- Panel for a push-together toy car, used twice as floor and once as nose deck. It is also a loose building block that a child can stand on any edge in another block.
- All blocks share a 6 mm grid and 3.8 mm sockets. Datum: the panel's centre, x lengthwise.
- Pegs that enter it are 3.82 mm across and 3 long, and hold about 20 N each.
- As floor, from below: x = ±6, ±18, ±30 at y = 0. From above: x = 6, -6, -18, -30 at y = 6 or y = -6.
- As deck, from below: x = ±12, ±30 at y = 0, ±12. From above, a battery case: x = ±6, y = ±12, pressed on with 80 N.
- The next floor panel's edge lies 7.8 mm beyond the outer row of holes.
- Indoors, children's hands; 150,000 a year.

Pegs come in from both faces, 3 mm each, so the plate is 6 mm thick. Eleven by five holes cover every position asked for. It is moulded in ABS, which is tough and gives a little round a tight peg.

Each 3.8 socket has a 5.6 ring round it. Between rings and rim both faces are sunk 1 mm, which saves material and cooling time.

To stand on any edge, the plate has 16 pegs of its own, 3 mm long, at every second hole and alternating on opposite edges. With 4.2 mm from hole to edge they reach 7.2, inside the 7.8 available, and pass between a neighbour's pegs. The tool parts through them; a 1.4 hole along the pull lets each peg give.

The middle hole of each side is 6.2 wide. Pegs at x = ±30, y = 0 therefore stand free: the floor is held by four of its six lower pegs and the deck by ten of twelve. Shallow scallops lie between the edge pegs.

CAD program (CadQuery, mm):

```python
"""Plate 5x11."""

import cadquery as cq

PITCH, THICK, MARGIN = 6, 6, 4.2  # grid, thickness, from the outer holes to the edge
SOCKET, RING = 3.8, 5.6
LARGE_HOLE, LARGE_RING = 6.2, 7.8
RIM_WALL, RECESS = 1, 1
PEG, PEG_LENGTH, PEG_CORE, LEAD_IN = 3.82, 3, 1.4, 0.4  # 0.02 tight, some 20 N a peg; as in all such kits, the moulds are lapped until pegs and sockets hold 0.01
PEG_LAND, PEG_TIP = 2.2, 3.2  # a peg grips over its land, and tapers to its tip
SCALLOP_R, SCALLOP_DEPTH, SCALLOP_BACK = 2.6, 0.6, 3.6


def row(count):
    """The places of so many holes on the grid, about their middle."""
    return [(k - (count - 1) / 2) * PITCH for k in range(count)]


def edge_peg(d=PEG):
    """A peg along +Y from the edge at y = 0; the core hole lies along the mould's pull, and lets the peg give."""
    return (
        cq.Workplane("XY")
        .polyline([(0, -LEAD_IN), (d / 2, -LEAD_IN), (d / 2, PEG_LAND), (PEG_TIP / 2, PEG_LENGTH), (0, PEG_LENGTH)])
        .close()
        .revolve(360, (0, 0, 0), (0, 1, 0))
        .moveTo(0, PEG_LENGTH / 2 - LEAD_IN / 2)
        .circle(PEG_CORE / 2)
        .extrude(d, both=True, combine="cut")
    )


def block(length, width, holes, pegs, large, scallops):
    """A block of that outline: a recessed web, ringed sockets, and pegs and scallops at places on the edges."""
    backs = cq.Workplane("XY").pushPoints(scallops).box(SCALLOP_BACK, MARGIN + RIM_WALL, 2 * RECESS, combine=False)
    web = cq.Workplane("XY").box(length - 2 * RIM_WALL, width - 2 * RIM_WALL, RECESS).cut(backs)
    sizes = [([h for h in holes if h not in large], RING, SOCKET), (large, LARGE_RING, LARGE_HOLE)]
    part = (
        cq.Workplane("XY")
        .box(length, width, THICK)
        .union(cq.Workplane("XY").pushPoints(pegs).eachpoint(edge_peg()))
    )
    for way in (1, -1):
        part = part.cut(web.translate((0, 0, way * (THICK - RECESS) / 2)))
    for places, ring, _ in sizes:
        part = part.union(cq.Workplane("XY").pushPoints(places).circle(ring / 2).extrude(THICK / 2, both=True))
    for places, _, bore in sizes:
        part = part.cut(cq.Workplane("XY").pushPoints(places).circle(bore / 2).extrude(THICK, both=True))
    centres = [at * cq.Location((0, SCALLOP_R - SCALLOP_DEPTH, 0)) for at in scallops]
    return part.cut(cq.Workplane("XY").pushPoints(centres).circle(SCALLOP_R).extrude(THICK, both=True))


def edge_middles(rows, columns):
    return [(0, row(rows)[0]), (0, row(rows)[-1]), (row(columns)[0], 0), (row(columns)[-1], 0)]


rows = 5
columns = 11
large = edge_middles(rows, columns)

xs, ys = row(columns), row(rows)
length, width = 2 * (xs[-1] + MARGIN), 2 * (ys[-1] + MARGIN)


def along(places, way):
    return [cq.Location((x, way * width / 2, 0), (0, 0, 1), 90 - 90 * way) for x in places]


def across(places, way):
    return [cq.Location((way * length / 2, y, 0), (0, 0, 1), -90 * way) for y in places]


pegs = along(xs[::2], 1) + along(xs[1::2], -1) + across(ys[::2], 1) + across(ys[1::2], -1)
scallops = along(xs[1::2], 1) + along(xs[::2], -1) + across(ys[1::2], 1) + across(ys[::2], -1)
scallops = [at for at in scallops if all((cq.Vector(at.toTuple()[0]) - cq.Vector(*h)).Length > PITCH for h in large)]

result = block(length, width, [(x, y) for x in xs for y in ys], pegs, large, scallops)
```
